This arm joins a phone clamp to a handheld controller and lets the user set the phone's angle. Datum: hinge axis along x, y up the arm, z out of the clamp's front.

The controller's fork has inner faces at x = ±8.1. An M3 screw crosses it, with a 5 x 11 x 1.5 mm rubber washer each side, to be squeezed about a quarter. The washers must stay on while the arm is pushed in. At rest the arm rises 26° from level, and it swings up another 40°. A fixed upright wall 7.2 mm to the controller's side of the axis is there to stop it at both ends.

The clamp begins at y = 19 with a 1.6 mm wall and a notch 10.3 mm wide. Inside, four 3.8 mm bosses at x = ±7.5, y = 28.2 and 36.8 come from the front to z = −1.5, where 6.4 mm posts meet them. Tapping screws of 1.7 x 5 mm go in from behind, 4 mm deep into the bosses, which are ABS. Fixed faces locate the arm at z = 2.2. Hinge friction is about 1 N m. 100,000 a year.

The user works against 1 N m of friction, and all of it passes through the neck in the clamp's notch. At 10 x 4.4 mm the neck has a section modulus of 32 mm³, so it sees 31 MPa. That's too near the yield of ABS for a part bent every day, so I mould it in 30% glass-filled nylon.

The knuckle is 14 mm wide, which leaves each 1.5 mm washer a little over 1.1 mm. Short 5.2 mm spigots at its ends hold the stretched washers during fitting. A heel and a lug meet the fixed wall at the two ends of the swing.

The arm itself is 8 mm round, grooved from behind to keep its walls even, which leaves it about as strong as the neck. The step between them needs care. If the neck only butted against the arm's end, just the part of it within the 8 mm circle would carry the moment, 23 mm³, and see 43 MPa, at a sharp inside corner, which glass-filled nylon takes badly. So the neck starts inside the arm at y = 13 and widens gently to its full 10 mm at y = 17. The round ends at y = 18, with a 0.8 mm radius onto the neck that stops short of the clamp's wall. The whole neck then carries the moment at 31 MPa, and at about 1.5 times that in the radius, 47 MPa, which is less than half the strength of damp glass-filled nylon, about 110 MPa. Inside the clamp it spreads into a paddle of 25 x 20.6 mm. The four bosses pass through 4 mm holes in it, so they carry pushes along and across the clamp directly. The hinge's moment tips the paddle between the fixed faces and the posts, and the screws have to hold that: 1 N m over the 8.6 mm between their rows is 116 N, or 58 N a screw. Over 2.6 mm of full thread that shears the ABS at about 4 MPa, which it bears easily.

The part in build123d (millimetres):

```python
"""Stalk. About the hinge; y runs up the stalk and z = 0 is the clamp's seam."""

import math
from build123d import *

DRAFT = 0.6
BOSS = 3.8
BIG_BLEND = 0.8  # from the round arm onto the neck
CLAMP_TILT = 26
CLAMP_RANGE = 40
STALK_L, STALK_D, KNUCKLE_R, KNUCKLE_HALF, HEEL, HEEL_HALF, HINGE_BORE, HINGE_WASHER = 19, 8, 6, 7, 8, 5, 3.1, (5, 11, 1.5)
WASHER_SPIGOT = 0.8
PLATE_SEAM = 4
PLATE_WALL = 1.6
PADDLE_SCREWS, PADDLE_T, NECK_W, CLAMP_JOINT = [(s * 7.5, y) for y in (9.2, 17.8) for s in (-1, 1)], 4.4, 10, 2.5


def tan(degrees):
    return math.tan(math.radians(degrees))


def drafted(outline, root, tip, draft=DRAFT):
    """The outline, lying at the height root, drawn up or down to tip and narrowing on the way."""
    solid = Solid.extrude(Pos(0, 0, root) * outline.face(), (0, 0, tip - root))
    sides = [f for f in solid.faces() if abs(f.normal_at().Z) < 0.5]
    return solid.draft(sides, Plane((0, 0, root), (1, 0, 0), (0, 0, tip - root)), draft)


def peg(x, y, root, tip, d, draft=DRAFT):
    """A round boss or hole, d across at its tip."""
    h, plane = abs(tip - root), Plane((x, y, root), (1, 0, 0), (0, 0, tip - root))
    return Solid.make_cone(d / 2 + h * tan(draft), d / 2, h, plane) if draft else Solid.make_cylinder(d / 2, h, plane)


def rib(x0, x1, y0, y1, root, tip, r=0.0, draft=DRAFT, edge=0.0):
    """A rib, block or pocket with these sizes at its tip; r rounds its corners and edge its tip."""
    more = abs(tip - root) * tan(draft)
    with BuildSketch() as outline, Locations(((x0 + x1) / 2, (y0 + y1) / 2)):
        w, h = abs(x1 - x0) + 2 * more, abs(y1 - y0) + 2 * more
        RectangleRounded(w, h, r + more) if r else Rectangle(w, h)
    solid = drafted(outline.sketch, root, tip, draft)
    return solid.fillet(edge, solid.edges().group_by(Axis.Z)[-1 if tip > root else 0]) if edge else solid


def oval(x, y, length, width, root, tip, draft=DRAFT, edge=0.0, turn=0):
    """The same with round ends."""
    more = 2 * abs(tip - root) * tan(draft)
    with BuildSketch() as outline, Locations((x, y)):
        SlotOverall(length + more, width + more, rotation=turn)
    solid = drafted(outline.sketch, root, tip, draft)
    return solid.fillet(edge, solid.edges().group_by(Axis.Z)[-1 if tip > root else 0]) if edge else solid


def turned(*profile):
    """A body of revolution about z, from (radius, height) or (radius, height, corner radius)."""
    with BuildPart() as part:
        with BuildSketch(Plane.XZ) as section:
            Polygon(*(p[:2] for p in profile), align=None)
            for r, z, corner in (p for p in profile if len(p) == 3):
                fillet(section.vertices().sort_by_distance((r, z, 0))[0], corner)
        revolve(axis=Axis.Z)
    return part.part.solid()


def cross_pin(x0, x1, d, y=0.0, z=0.0):
    return Solid.make_cylinder(d / 2, abs(x1 - x0), Plane((min(x0, x1), y, z), (0, 1, 0), (1, 0, 0)))


def pivot_profile(*points):
    """A body of revolution about the tilt axis, from (radius, x)."""
    return Plane.YZ.location * turned(*points)


rest, raised = math.radians(CLAMP_TILT), math.radians(CLAMP_TILT + CLAMP_RANGE)
lug = HEEL * (math.sin(raised) - math.cos(rest)) / math.cos(raised)
spigot, tip = HINGE_WASHER[0] / 2 + 0.1, KNUCKLE_HALF + WASHER_SPIGOT  # a washer is stretched over each end
end = [(0, tip + 0.05), (spigot, tip, 0.3), (spigot, KNUCKLE_HALF), (KNUCKLE_R, KNUCKLE_HALF - 0.05, 0.4)]
with BuildPart() as stalk:
    add(pivot_profile(*((r, -x, *corner) for r, x, *corner in end), *end[::-1]))
    add([Plane.ZX.location * turned((0, 0), (STALK_D / 2, 0), (STALK_D / 2, STALK_L - 0.2), (0, STALK_L - 0.05)),
         rib(-HEEL_HALF, HEEL_HALF, 0.03 - HEEL, 0, 0, -3.2), rib(-HEEL_HALF, HEEL_HALF, lug, lug + 3, 0, HEEL)])
    # the round steps down to the neck with a radius, above and below
    add([rib(-6, 6, STALK_L - 1, STALK_L + 2, s * 5, s * (PADDLE_T / 2 - 0.01), 1, edge=BIG_BLEND) for s in (-1, 1)], mode=Mode.SUBTRACT)
    with BuildSketch(Plane.XY.offset(-PADDLE_T / 2)):
        # the neck starts inside the arm and widens out of it
        Polygon((-3, STALK_L - 6), (3, STALK_L - 6), (NECK_W / 2, STALK_L - 2), (NECK_W / 2, STALK_L + 3.7),
                (-NECK_W / 2, STALK_L + 3.7), (-NECK_W / 2, STALK_L - 2), align=None)
        with Locations((0, STALK_L + PLATE_WALL + 0.3)):
            RectangleRounded(25, 20.6, 3, align=(Align.CENTER, Align.MIN))
        with Locations(*((x, STALK_L + y) for x, y in PADDLE_SCREWS)):
            Circle(BOSS / 2 + 0.1, mode=Mode.SUBTRACT)
    extrude(amount=PADDLE_T)
    add([oval(0, STALK_L / 2 + 1, STALK_L - 7, 3, -6, 1.6, turn=90), cross_pin(-10, 10, HINGE_BORE),
         *(peg(x, STALK_L + y, -PADDLE_T, CLAMP_JOINT - PLATE_SEAM, 6.8) for x, y in PADDLE_SCREWS), oval(0, STALK_L + 13.5, 14, 3.6, -PADDLE_T, 0.6, turn=90)], mode=Mode.SUBTRACT)

result = stalk.part
```
